- Stands between a drone's two frame plates, directly above a leg's socket, and carries the leg's bending into both plates.
- Datum: centre of the screw pattern, on the lower plate's upper face.
- The plates are 54 mm apart, face to face.
- Four M4 screws pass through everything, at (±14.5, ±14.5), tightened to 2.5 N m.
- Load: 49 N m from the leg in a 3 g landing, on top of the screws' tension.
- Room: 41 mm square.
- Damp, inside a shell.
- 4,000 a year.

The screws must be pulled tight without bowing the plates, so each needs a column round it. Four loose spacers would do that, but each could lean by itself when the leg pushes sideways. Here two crossed webs, 2 mm thick, tie four eyes into one piece.

The section is the same all the way up, so it is extruded in 6063-T6 and sawn to 54 mm. The screw holes, 4.5 mm, are part of the section and need no drilling.

Each eye is 8 mm in diameter and has 34 mm² of metal. A screw at 2.5 N m pulls about 3.1 kN, which is 91 MPa on the eye alone. The landing adds 49 N m / (2 x 29 mm) = 845 N on two eyes, another 25 MPa. That stays below the alloy's yield of roughly 170 MPa, before the webs are counted.

CAD program (build123d, mm):

```python
"""Leg brace. Stands between the plates over a leg's socket, and turns the leg's moment into a push and a pull along them"""

import math
from build123d import *

CLAMP_H = 27
SOCKET_SCREWS = [(x, y) for x in (-14.5, 14.5) for y in (-14.5, 14.5)]
BRACE_EYE = 8
BRACE_WEB = 2


def brace_section():
    with BuildSketch() as section:
        for angle in (45, -45):
            Rectangle(2 * Vector(SOCKET_SCREWS[0]).length, BRACE_WEB, rotation=angle)
        with Locations(*SOCKET_SCREWS):
            Circle(BRACE_EYE / 2)
        fillet(section.vertices().filter_by(lambda v: math.hypot(v.X, v.Y) < 2 * BRACE_WEB), 2)
        with Locations(*SOCKET_SCREWS):
            Circle(2.25, mode=Mode.SUBTRACT)
    return section.sketch


with BuildPart() as brace:
    extrude(brace_section(), 2 * CLAMP_H)

result = brace.part
```
